- The valve's mechanism is drawn out through this flange while the body stays in the vacuum line.
- Datum: the joint face and the case's centre (y across, z towards the gate's seat).
- Case: 65 x 25 mm outside, made 25.6 mm high with 6 mm corners and then skimmed 0.3 mm top and bottom; room 59.5 x 20.4 mm with 1.5 mm corners; it ends 8 mm behind the joint face. The end plate's inner face must lie 120 mm from the joint face, within 0.05 mm, as nobody sets the linkage.
- Bonnet: ten M5 bolts at (±29.5, ±21), (0, ±21) and (±39.5, ±9.5); two 4 mm dowels, 4 mm proud, at (±39, 19.5).
- Copper gasket: 70.3 x 31.2 mm outside, 61.1 x 22 mm inside, 1.5 mm thick. Each flange bites 0.25 mm into it, then the faces meet.
- The linkage pushes the joint apart with 870 N.
- Height under 50.8 mm.
- 1e-11 mbar, 200 °C bake, 600 a year.

A round flange won't do: the case's room alone is 59.5 mm wide, and the height limit is 50.8 mm. This one is a rectangle of 88 x 50.3 mm, milled from 304L and 12 mm thick.

The gasket lies in a well 1 mm deep. A wedge with 45° flanks rises 0.5 mm from the well's floor, so its tip stays 0.5 mm under the face and isn't knocked in service. With an equal flange opposite, the tips stop 1.0 mm apart and bite 0.25 mm into each side of the copper.

The case enters a socket 4 mm deep at the back. Skimming leaves its corners fuller than their 6 mm radius, so in a socket with 6.1 mm corners they would foul by up to 0.19 mm. The socket's corners therefore have a radius of 4.5 mm, which clears them by 0.09 mm.

The mouth is 0.5 mm wider than the case's room on all four sides, so its edge can't catch the carriage on the way out. At the corners it is only 0.09 mm wider. The wheels' edges are rounded to 1.5 mm like the room's corners, so they still pass, but a wheel that runs along the wall has no more than that 0.09 mm to spare.

Welding would shift the 120 mm length, so face, wedge and dowel holes are cut afterwards. One dowel has a 4.03 mm hole. The other has a slot 5 mm long, so a small error in their spacing doesn't jam the joint.

CAD program (CadQuery, mm):

```python
"""Body flange. Face, ridge and dowel holes are cut after welding, measured from the end plate and the case's walls.

Here x runs across, y away from the gate's seat, and z from the joint face towards the case."""

import cadquery as cq

EDGE = 0.4
LEAK_W, LEAK_DEPTH = 3, 0.6
CASE_W, CASE_H = 65, 25
ROOM_W = 59.5
ROOM_H = 20.4
FLANGE_W, FLANGE_H, FLANGE_T, FLANGE_R = 88, 50.3, 12, 4
BOLT_Y, BOLT_Z, END_BOLT_Y, END_BOLT_Z = 29.5, 21, 39.5, 9.5
BOLTS = [(i * BOLT_Y, j * BOLT_Z) for j in (1, -1) for i in (-j, 0, j)] + [(i * END_BOLT_Y, j * END_BOLT_Z) for i in (-1, 1) for j in (i, -i)]
MOUTH_OUT, MOUTH_R, WELL_OUT, WELL_DEPTH, RIDGE_OUT, RIDGE_W, RIDGE_DEPTH = 0.5, 3, 5.6, 1, 2.3, 0.2, 0.5
GASKET_OUT = 5.4
CASE_SOCKET = 4
SOCKET_R = 4.5  # skimming leaves the case's corners fuller than their 6 mm radius
RIDGE_H = WELL_DEPTH - RIDGE_DEPTH
RIDGE_FEET = RIDGE_OUT - RIDGE_W / 2 - RIDGE_H, RIDGE_OUT + RIDGE_W / 2 + RIDGE_H
KEYS = [(-39, 19.5), (39, 19.5)]
KEY_PROUD = 4
KEY_HOLE = 4.03
KEY_SLOT = 5
KEY_DEPTH = 7
CLEAR = {2: 2.4, 3: 3.4, 4: 4.5, 5: 5.5}  # thread: clearance hole
SIDE_PLAY = 0.1


def rounded(width, height, radius):
    """A rectangle with round corners."""
    return cq.Sketch().rect(width, height).vertices().fillet(radius).reset()


def reamed(d, depth):
    """The room of a blind reamed hole that goes up from z = 0."""
    drill = round(d - 0.2, 1)
    return (
        cq.Workplane("XZ")
        .polyline([
            (0, 0),
            (d / 2, 0),
            (d / 2, depth - 0.6),
            (drill / 2, depth - 0.6),
            (drill / 2, depth),
            (0, depth + 0.18 * drill),
        ])
        .close()
        .revolve(360, (0, 0), (0, 1))
    )


def opening(out):
    """Width, height and corner radius of a line round the case's room."""
    return ROOM_W + 2 * out, ROOM_H + 2 * out, MOUTH_R - MOUTH_OUT + out


def ridge():
    """A wedge with 45 degree flanks, as it stands in its well."""
    floor = cq.Plane(origin=(0, 0, WELL_DEPTH), xDir=(1, 0, 0), normal=(0, 0, -1))
    outer = cq.Workplane(floor).placeSketch(rounded(*opening(RIDGE_FEET[1]))).extrude(RIDGE_H, taper=45)
    inner = (
        cq.Workplane("XY", origin=(0, 0, RIDGE_DEPTH))
        .placeSketch(rounded(*opening(RIDGE_OUT - RIDGE_W / 2)))
        .extrude(RIDGE_H, taper=45)
    )
    return outer.cut(inner)


def joint_flange():
    """What both halves of the bonnet joint share. The sealing face is z = 0."""
    well = cq.Workplane("XY").placeSketch(rounded(*opening(WELL_OUT))).extrude(WELL_DEPTH)
    return (
        cq.Workplane("XY")
        .placeSketch(rounded(FLANGE_W, FLANGE_H, FLANGE_R))
        .extrude(FLANGE_T)
        .faces("|Z")
        .edges()
        .chamfer(EDGE / 2)
        .cut(well)
        .union(ridge())
    )


CASE_SEAT = CASE_W + 2 * SIDE_PLAY, CASE_H + 2 * SIDE_PLAY, SOCKET_R

hole, slot = [(x, -y) for x, y in KEYS]

leaks = cq.Sketch().rect(FLANGE_W, LEAK_W).rect(*opening(GASKET_OUT)[:2], mode="s")
grooves = cq.Workplane("XY").placeSketch(leaks).extrude(LEAK_DEPTH)  # helium grooves
mouth = cq.Workplane("XY").placeSketch(rounded(*opening(MOUTH_OUT))).extrude(FLANGE_T)
seat = (
    cq.Workplane("XY", origin=(0, 0, FLANGE_T - CASE_SOCKET))
    .placeSketch(rounded(*CASE_SEAT))
    .extrude(FLANGE_T)
)
bolt_holes = cq.Workplane("XY").pushPoints(BOLTS).circle(CLEAR[5] / 2).extrude(FLANGE_T)
key_slot = cq.Workplane("XY").pushPoints([slot]).slot2D(KEY_SLOT, KEY_HOLE).extrude(KEY_PROUD + 1)

result = (
    joint_flange()
    .cut(grooves)
    .cut(mouth)
    .cut(seat)
    .cut(bolt_holes)
    .cut(reamed(KEY_HOLE, KEY_DEPTH).translate((*hole, 0)))
    .cut(key_slot)
)
```
